3,200,000 of these steel sheets a year go into small fan motors, eight to each 4 mm high stator stack.

All sizes are about the fan's axis.
- The stack is glued onto a 7.9 mm tube.
- Round it turns a ring magnet with four poles and a 22.6 mm bore, at up to 2,600 rpm. The air gap must stay between 0.3 and 0.7 mm.
- Four coils of 240 turns of 0.11 mm wire are wound in place, on linings 0.6 mm thick.

The motor has one phase, so it cannot start if the rotor stops at dead centre. The steel's shape must make the rotor park to one side of it, toward the direction of turning. Half the motors turn the other way, and we don't want a second die.

Each magnet pole reverses the field, 87 times a second as full cycles at 2,600 rpm, so this is electrical steel M400-50A. Eight sheets in 4 mm make 0.5 mm strip, bought with its insulating coat. A compound die cuts bore and rim in one stroke.

The 8.0 mm bore slips over the tube with room for glue. The core ring is 1.3 mm wide and the four teeth 3 mm, all well over the strip's thickness, so they punch cleanly. Corners are rounded to 0.3 mm.

Each pole shoe spans 82°, leaving about 1.4 mm between shoes for the wire to pass. Its outer radius grows from 10.70 to 10.95 mm, so the gap narrows from 0.60 to 0.35 mm. The magnet settles toward the narrow end, off dead centre. Turned over, the same sheet narrows the other way and serves the opposite motor.

The model, in OpenSCAD:

```openscad
// Lamination.

$fn = 96;

POLES = 4;
LAM_T = 0.5;
STATOR_BORE = 8;
YOKE_D = 10.6;
TOOTH_W = 3;
LAM_CORNER = 0.3;
SHOE_IN = 9.6;
SHOE_OUT = 10.95;
SHOE_TAPER = 0.25;  // the gap narrows the way the fan turns, so it parks past dead centre
SHOE_ANGLE = 41;

ARC_STEPS = 48;
eps = 0.01;

function polar(radius, angle) = radius * [cos(angle), sin(angle)];

// centre of the circle through three points
function centre(a, b, c) =
    let (d = 2 * (a.x * (b.y - c.y) + b.x * (c.y - a.y) + c.x * (a.y - b.y)))
    [
        (a * a) * (b.y - c.y) + (b * b) * (c.y - a.y) + (c * c) * (a.y - b.y),
        (a * a) * (c.x - b.x) + (b * b) * (a.x - c.x) + (c * c) * (b.x - a.x)
    ] / d;

// points of the arc from a through b to c, on the +x side of its centre
function arc(a, b, c) =
    let (
        m = centre(a, b, c),
        r = norm(a - m),
        from = atan2(a.y - m.y, a.x - m.x),
        to = atan2(c.y - m.y, c.x - m.x)
    )
    [for (i = [0:ARC_STEPS]) m + polar(r, from + (to - from) * i / ARC_STEPS)];

module shoe() {
    outer = [for (k = [0:2]) polar(SHOE_OUT - SHOE_TAPER * k / 2, SHOE_ANGLE * (1 - k))];
    polygon(concat(
        arc(outer[0], outer[1], outer[2]),
        arc(polar(SHOE_IN, -SHOE_ANGLE), [SHOE_IN, 0], polar(SHOE_IN, SHOE_ANGLE))
    ));
}

module tooth() {
    translate([0, -TOOTH_W / 2])
        square([SHOE_IN + 0.5, TOOTH_W]);
}

module pole() {
    shoe();
    tooth();
}

// rounds the outer and the inner corners of a profile
module fillet(r) {
    offset(r = r) offset(delta = -r)
        offset(r = -r) offset(delta = r)
            children();
}

module stator() {
    linear_extrude(LAM_T)
        fillet(LAM_CORNER) {
            circle(d = YOKE_D);
            for (i = [0:POLES - 1])
                rotate(i * 360 / POLES)
                    pole();
        }
}

difference() {
    stator();
    translate([0, 0, -eps])
        cylinder(d = STATOR_BORE, h = LAM_T + 2 * eps);
}
```
